Two boards like this a chest, 1,200 a year, skirt the foot of a wooden blanket chest at front and back. They take kicks and hold the chest off the room's wall, so that its rear vents can breathe.

Datum: the middle of the chest wall's outer face, at the ground. The wall is 768 mm long and has level grain. Side boards 15 mm thick run along the chest's ends and butt against this board's inner face, which covers their ends.

Four 4 mm screws come through the wall at x = ±100 and ±300, height 62, and stand 12 mm out of it. A metal corner bracket with an inside bend radius of 2 mm wraps each outer corner. Its 3.5 mm screw enters the front of the board by 11 mm, at x = ±361, height 40. The lid overhangs the chest's front and ends by 16 mm, and the board should stay behind that line. At the back the lid ends 1 mm short of the wall's face, and there the board has to stand out past it.

Planed pine 15 mm thick fits behind the lid's line at the front, stands 16 mm past the lid at the back, and leaves 3 mm of wood over the tips of the wall screws. The grain runs lengthwise, level like the wall's, so the two can be glued face to face.

The board is 798 mm long: the wall's 768 plus a side board's thickness at each end. At 80 mm high it leaves 18 mm of wood above the screws, over four diameters, so the edge won't split.

It is sawn to length with square cuts. The four edges of its outer face are eased to 2 mm on a router, which also lets the corner brackets' bends sit home. All pilots are 2.5 mm wide and 12 mm deep: four in the back for the wall screws, drilled in a jig, and two in the face for the brackets.

The model, in CadQuery:

```python
"""Long plinth.

The origin is the middle of the board's outer face, at the ground: 15 mm ahead of the wall's face.
x runs along the board, y up and z outward.
"""

import cadquery as cq

LID_L = 800
OVERHANG = 16  # at the front and the ends
EASE = 2  # radius of the exposed edges
PLINTH_H, PLINTH_T = 80, 15
BODY_L = LID_L - 2 * OVERHANG
PLINTH_L = BODY_L + 2 * PLINTH_T
PILOT_D = 2.5
LONG_XS = (-300, -100, 100, 300)
PLINTH_Z, PLINTH_PILOT = 62, 12  # height of the wall screws, and depth of all pilots
BEND_R = 2
BRACKET_SCREW, BRACKET_Z = 36, PLINTH_H / 2
LONG_BRACKET_SCREWS = [
    (s * (BODY_L / 2 + PLINTH_T - BEND_R - BRACKET_SCREW), BRACKET_Z) for s in (-1, 1)]


def row(xs, y):
    return [(x, y) for x in xs]


board = (
    cq.Workplane("XY", origin=(0, PLINTH_H / 2, -PLINTH_T))
    .box(PLINTH_L, PLINTH_H, PLINTH_T, centered=(True, True, False))
    .faces(">Z").edges().fillet(EASE)
)

bracket_pilots = (
    cq.Workplane("XY")
    .pushPoints(LONG_BRACKET_SCREWS)
    .circle(PILOT_D / 2)
    .extrude(-PLINTH_PILOT)
)
plinth_pilots = (
    cq.Workplane("XY", origin=(0, 0, -PLINTH_T))
    .pushPoints(row(LONG_XS, PLINTH_Z))
    .circle(PILOT_D / 2)
    .extrude(PLINTH_PILOT)
)

result = board.cut(bracket_pilots).cut(plinth_pilots)
```
